Please design the chamber-side wall of a flat gate-valve housing. The gate slides behind it in high vacuum, with atmosphere (0.1 MPa) outside.

Positions run along the housing from the bore axis:

- Two 304 rails carry the wall. They are 6 mm thick, with inner faces 64 mm either side of centre, and run from -72 to the bonnet joint at 233.5 mm.
- A 304 end bar lies between them from -72 to -60 mm.
- The main flange enters at 0 with a 120 mm spigot, the roughing port at 119 mm with a 43 mm spigot. Both end flush inside.
- At 233.5 mm the bonnet's sealing ridge, 0.6 mm wide, presses a 0.5 mm copper gasket onto the wall's end face at 200 N/mm. Its centre line is 1.5 mm out from the wall's inner face.
- Outside stand 304 ribs and, at the joint, a bolting bar.

The housing bakes at 200 °C. We build 1,000 a year.

The wall has to carry atmosphere across 128 mm, admit two spigots and offer a sound end face to the bonnet seal. I cut it by laser from 3 mm 304 sheet, which welds to its 304 neighbours.

As a strip clamped between the rails, it sees 0.1 × 128² / 2 / 3² = 91 MPa. At 2 mm that would be 205 MPa, about the proof stress. The 3 mm also puts the ridge at mid-thickness, with 1.2 mm of metal on each side of it.

The sheet is cut 306.9 × 142 mm and runs right through to the joint. The ridge therefore presses the gasket onto the wall itself, and the weld of the bolting bar outside holds no vacuum. The long edges stand 1 mm beyond the rails, a ledge for outside stitch welds.

Cut to its finished 306.5 mm, the sheet would leave nothing to grind at the joint, and a laser-cut edge beside weld seams won't seal against the gasket. It therefore has 0.4 mm of stock there, and after welding its end is ground back to 233.5 mm together with the rails and the bolting bar.

The holes are 120.2 and 43.2 mm, 0.2 mm over the spigots, so they can stay as cut and be closed by the welds.

CAD program (CadQuery, mm):

```python
"""Front wall."""

import cadquery as cq

SEAT_D = 120  # spigot, whose end is the seat
PORT_X = 119
PORT_SPIGOT = 43
END_X = -73
MOUTH_X = 233.5
BODY_W = 142
WALL = 3
WELD_GAP = 0.2

side_port = True
stock = 0.4  # past MOUTH_X; ground off after welding, with rails and bolting bar

wall = (
    cq.Workplane("XY", origin=(END_X, 0, 0))
    .box(MOUTH_X + stock - END_X, BODY_W, WALL, centered=(False, True, False))
    .cut(cq.Workplane("XY").circle((SEAT_D + WELD_GAP) / 2).extrude(WALL))
)
if side_port:
    wall = wall.cut(
        cq.Workplane("XY")
        .center(PORT_X, 0)
        .circle((PORT_SPIGOT + WELD_GAP) / 2)
        .extrude(WALL)
    )

result = wall
```
